Design the mount for the emergency stop at each end of a driverless carrier; 240 are needed a year. Datum: vehicle centre at floor level, x outwards, z up.

- The button points along x at y = 0, z = 186. It needs a 22.5 mm hole. Its 30 mm collar and 27 mm barrel stand in front of the panel; the 40 mm head begins 24 mm out, ends 34 mm out, and moves in 5 mm to latch.
- The head must stay reachable and end no farther out than x = 530.
- Below is a flat ABS plate, top at z = 167, which carries the part. Along its front edge a rim stands up to z = 182, with a gap at y = ±46.25 for the part.
- The 3 mm outer cover has its outside at x = 505.5 at button height and leans in 1° upwards. Its notch spans y = ±46.5 up to z = 206.5.
- The cover is held to this part by two M3 countersunk screws at y = ±59, z = 194; their threaded inserts are 6 long and take a 4 mm hole, which their knurls overlap.
- A hand may strike the button hard.

The 40 mm head is taller than the notch, so it has to work in front of the cover while only its barrel sits inside. I put the panel at x = 489. The head then starts at 513, 7.5 mm clear of the pocket's rim, and still 2.5 after its 5 mm travel. It ends at 523.

The part is a small box, 92 × 39 mm outside with 3 mm walls, half a millimetre inside the notch at the sides and top, and a quarter inside the gap in the plate's rim. The recess is 33 high and takes the 30 mm collar. Its flat underside is the bonding face.

An ear on each side reaches behind the cover, 6 mm above the plate's rim, its front cut to the cover's 1° lean. The holes for the inserts are 4 mm across and 8 deep, 2 more than the inserts.

Printing in ASA needs no tool for 240 a year. It prints on its back, so the panel lies flat on the bed and the recess opens upwards.

The model, in CadQuery:

```python
"""Stop pocket. The recess that carries the stop button; the outer cover is screwed to its ears."""

import math
import cadquery as cq

SIDES = (-1, 1)


def tan(angle):
    return math.tan(math.radians(angle))


SKIRT_Z = 40
NOSE_X = 508
WALL = 3  # the outer cover, in formed ABS
DRAFT = 1  # the outer cover's lean, in degrees
CONTROL_HOLE = 22.5
SLOT_Z1 = 163
BROW_FLOOR = 4
NOTCH_HALF_W, NOTCH_Z, STOP_Z, STOP_PANEL_X, POCKET_WALL = 46, 206, 186, 489, 3
NOSE_SCREW_Y = 59
NOSE_SCREW_Z = 194
EAR_W, NOSE_INSERT = 12, (4, 6)  # the pocket's ears, behind the cover; the inserts' hole and length
TRIM_R = 2  # the box's outer corners, as in the cover's notch


def lean(z):
    """How far the drafted walls stand in at height z."""
    return (z - SKIRT_Z) * tan(DRAFT)


def cover_back(z):
    """The x of the outer cover's inner face at height z."""
    return NOSE_X - lean(z) - WALL / math.cos(math.radians(DRAFT))


def rounded_block(x, length, width, height, r):
    """A block that runs from x along +x, centred in the notch, with its long edges rounded."""
    return (
        cq.Workplane("YZ", origin=(x, 0, (z0 + NOTCH_Z) / 2))
        .rect(width, height)
        .extrude(length)
        .edges("|X")
        .fillet(r)
    )


z0, face = SLOT_Z1 + BROW_FLOOR, NOSE_X - lean(STOP_Z)
back = STOP_PANEL_X - POCKET_WALL
ear_z0, ear_z1 = NOSE_SCREW_Z - EAR_W / 2, NOSE_SCREW_Z + EAR_W / 2

# One bar across the box makes both ears; the recess then clears its middle
ears = (
    cq.Workplane("XZ")
    .polyline([(back, ear_z0), (cover_back(ear_z0), ear_z0), (cover_back(ear_z1), ear_z1), (back, ear_z1)])
    .close()
    .extrude(NOSE_SCREW_Y + EAR_W / 2, both=True)
)
recess = rounded_block(
    STOP_PANEL_X, 30, 2 * (NOTCH_HALF_W - POCKET_WALL), NOTCH_Z - z0 - 2 * POCKET_WALL, 1
)
button_hole = cq.Workplane("YZ", origin=(back, 0, STOP_Z)).circle(CONTROL_HOLE / 2).extrude(2 * POCKET_WALL)

pocket = (
    rounded_block(back, face - back, 2 * NOTCH_HALF_W, NOTCH_Z - z0, TRIM_R)
    .union(ears)
    .cut(recess)
    .cut(button_hole)
)

# Flat-bottomed holes for the inserts, square to the cover
for j in SIDES:
    nose_place = cq.Plane(
        origin=(NOSE_X - lean(NOSE_SCREW_Z), j * NOSE_SCREW_Y, NOSE_SCREW_Z),
        xDir=(0, 1, 0),
        normal=(1, 0, tan(DRAFT)),
    )
    pocket = pocket.cut(
        cq.Workplane(nose_place)
        .workplane(offset=-WALL)
        .circle(NOSE_INSERT[0] / 2)
        .extrude(-(NOSE_INSERT[1] + 2))
    )

result = pocket
```
